Design the middle rib that stiffens a grab shell from inside. All places are mm outward and upward from the shell's pivot.

The shell hangs on a 70 mm tube at (85, 19). The skin's inner face runs through (89, 54), (177, 45), (201, 38), (225, 25), (275, -21), (286, -40) and (291, -64), with 18 mm bend radii, then straight down. From -248 the lip carries on in the same plane; its inner face is bevelled below -342. The cutting edge is at -370.

Wide open, the edge is pushed with up to 29 kN, shared by this rib and two 10 mm side plates 374 mm apart. A lever plate lies against one face near the tube. The rib stands in the load space, so leave that as open as you can. Stones scrape it. 300 a year.

The rib works as the web of a beam whose flange is the skin, so its outer edge follows the skin and lip exactly and is welded along them. Its inner edge is hollowed to leave room for the load.

At the tube, where the moment is greatest, the plate holds about 140° of the circumference. From there a hollow of 70 mm radius sweeps round to the straight part, where 57 mm of depth is left at 117 mm below the pivot. Below that it tapers with the moment and runs out to a few millimetres at -330, 12 mm clear of the lip's bevel.

I expect some 400 MPa in the throat, still to be tested. That is over the yield of S355, so I use 8 mm wear plate of 450 HB, which also stands the scraping. It is laser cut, its edges are broken, and it is welded with preheat.

The model, in FreeCAD:

```python
"""Rib."""

import FreeCAD as App
import Part
from FreeCAD import Vector
from math import acos, atan2, cos, degrees, hypot, radians, sin, tan

PIVOT_Z = 370
TUBE_AT = (85, 19)  # shell tube, from the pivot
LIP_FOOT = 12
LIP_H = 110
LIP_T = 12
SKIN_T = 6
SKIN_R = 18
SKIN_K = 0.43
SKIN_SLOPE, SKIN_FLATS, SKIN_BENDS = 6, (89, 21, 24, 63, 16, 16), (11, 11, 15, 20, 15, 12)
SIDE_NOSE_R = 46
SIDE_BACK_R = 150
SIDE_BACK_Z = -90
SIDE_THROAT, SIDE_TOE, SIDE_TIP_Z = (165, -128, -70), (340, -270, 80), 32
RIB_T, RIB_TIP_Z = 8, 40
TUBE_D = 70


def polar(origin, length, angle):
    return origin[0] + length * cos(radians(angle)), origin[1] + length * sin(radians(angle))


def skin_point(along, out=0):
    """Point and heading so far along the skin's flat blank, and so far out from its inner face."""
    heading = -SKIN_SLOPE
    point = polar(TUBE_AT, TUBE_D / 2, heading + 90)
    for flat, bend in zip(SKIN_FLATS, SKIN_BENDS):
        if along <= flat + 1e-6:
            break
        centre = polar(polar(point, flat, heading), SKIN_R, heading - 90)
        along -= flat + radians(bend) * (SKIN_R + SKIN_K * SKIN_T)
        heading -= bend
        point = polar(centre, SKIN_R, heading + 90)
    return polar(polar(point, along, heading), out, heading + 90), heading


BEND_LENGTHS = [radians(bend) * (SKIN_R + SKIN_K * SKIN_T) for bend in SKIN_BENDS]
BEND_STARTS = [sum(SKIN_FLATS[:k + 1]) + sum(BEND_LENGTHS[:k]) for k in range(len(SKIN_BENDS))]
BENDS_END = BEND_STARTS[-1] + BEND_LENGTHS[-1]
LIP_X, LIP_TOP = skin_point(BENDS_END)[0][0], LIP_FOOT + LIP_H - PIVOT_Z


def closed_face(bends):
    """A face of arcs (start, middle, end) and sharp corners (point,), joined by straight lines."""
    edges = []
    for here, after in zip(bends, bends[1:] + bends[:1]):
        if len(here) == 3:
            edges.append(Part.Arc(*here).toShape())
        if (here[-1] - after[0]).Length > 1e-5:
            edges.append(Part.LineSegment(here[-1], after[0]).toShape())
    return Part.Face(Part.Wire(edges))


def rounded(*corners):
    """A polygon of corners (x, y) or (x, y, radius)."""
    bends = []
    for before, here, after in zip(corners[-1:] + corners[:-1], corners, corners[1:] + corners[:1]):
        point = Vector(here[0], here[1], 0)
        if len(here) == 2:
            bends.append((point,))
            continue
        back = (Vector(before[0], before[1], 0) - point).normalize()
        on = (Vector(after[0], after[1], 0) - point).normalize()
        half = back.getAngle(on) / 2
        leg = here[2] / tan(half)
        bends.append((point + back * leg, point + (back + on).normalize() * (here[2] / sin(half) - here[2]), point + on * leg))
    return closed_face(bends)


def outline(*lobes):
    """An outline that runs anticlockwise over corners (x, y), round lobes (x, y, radius) and through hollows (x, y, -radius)."""
    lobes = [(*lobe, 0)[:3] for lobe in lobes]
    normals = [degrees(atan2(b[1] - a[1], b[0] - a[0]) - acos((a[2] - b[2]) / hypot(b[0] - a[0], b[1] - a[1]))) for a, b in zip(lobes, lobes[1:] + lobes[:1])]
    bends = []
    for lobe, start, end in zip(lobes, normals[-1:] + normals[:-1], normals):
        sweep = (end - start) % 360 if lobe[2] > 0 else -((start - end) % 360)
        bends.append([Vector(*polar(lobe, lobe[2], start + sweep * f), 0) for f in ((0, 0.5, 1) if lobe[2] else (0,))])
    return closed_face(bends)


def skin_line(out):
    """The skin's bends as corners, so far out from its inner face."""
    return [(*polar(point, (SKIN_R + out) * tan(radians(bend) / 2), heading), SKIN_R + out)
            for (point, heading), bend in zip((skin_point(start, out) for start in BEND_STARTS), SKIN_BENDS)]


def side_outline():
    back = LIP_X + LIP_T + 1
    return outline((*TUBE_AT, SIDE_NOSE_R), SIDE_THROAT, SIDE_TOE, (LIP_X, SIDE_TIP_Z - PIVOT_Z), (LIP_X, LIP_TOP), (back, LIP_TOP),
                   (back - SIDE_BACK_R, SIDE_BACK_Z, SIDE_BACK_R))


tip = RIB_TIP_Z - PIVOT_Z
side = side_outline().extrude(Vector(0, 0, RIB_T))
inside = rounded(TUBE_AT, skin_point(20, -15)[0], skin_point(20)[0], *skin_line(0), (LIP_X, tip), (TUBE_AT[0], tip)).extrude(Vector(0, 0, RIB_T))
tube = Part.makeCylinder(TUBE_D / 2, RIB_T, Vector(*TUBE_AT, 0))
rib = side.common(inside).cut(tube).removeSplitter()

result = rib
Part.show(result)
```
